Three adjusting screws sit side by side in the crown of a prosthesis's forearm cuff. Each pulls a cord anchor forward of it. When a screw is turned back to let cord out, it tends to climb out of the cuff instead of pushing its anchor away. Design the piece that stops all three.

Take the middle screw's axis as datum. The others lie 9.5 mm to either side. The heads are 5.5 mm across with a 2.5 mm hex socket, and the key must still go in from behind. Behind the heads there is 3 mm of cuff, and their 6.1 mm bores run out through it. The cuff's underside is 5 mm below the axes and its top 6.2 mm above; the crown is 31 mm wide there. The piece goes in from the underside, where a foam pad will then cover it. It only sees the push of a slack cord's screw, a few newtons. 150 a year.

One flat plate across all three heads does the job, and it can be slid up into a slot from below. It is 1.3 mm thick, which leaves room in the 3 mm for play and for some cuff behind it. Powder-printed PA12 is ample for a few newtons and can be made in the same build as the cuff.

The plate is 26 mm wide and 8.5 mm high, with 1 mm corners. Three 3.5 mm holes at 9.5 mm pitch sit 5 mm above its lower edge, on the screws' axes. A 2.5 mm hex key measures 2.9 mm over its corners, so it passes, while each 5.5 mm head is still covered by 1 mm all round. The holes keep 1.75 mm of material to the ends and to the top edge.

The model, in build123d:

```python
"""Screw keeper. Slides up behind the three adjusting screws and keeps their heads in; the key goes through its holes.

X = 0 is the face toward the heads and Z = 0 the lower edge, so the middle screw's axis is at Y = 0, Z = 5.
ARCH_ROOF_Z and TENSIONER_Z are the heights of the cuff's underside and of the screws' axes above the cuff's wrist pivot."""

from build123d import *

ARCH_ROOF_Z = 30
TENSIONER_PITCH = 9.5
TENSIONER_Z = 35
KEEPER_W = 26
KEEPER_H = 8.5
KEEPER_T = 1.3
KEY_HOLE_D = 3.5
TENSIONER_YS = (-TENSIONER_PITCH, 0, TENSIONER_PITCH)

with BuildPart() as part:
    with BuildSketch(Plane.YZ):
        RectangleRounded(KEEPER_W, KEEPER_H, 1, align=(Align.CENTER, Align.MIN))
        with Locations(*((y, TENSIONER_Z - ARCH_ROOF_Z) for y in TENSIONER_YS)):
            Circle(KEY_HOLE_D / 2, mode=Mode.SUBTRACT)
    extrude(amount=KEEPER_T)

result = part.part
```
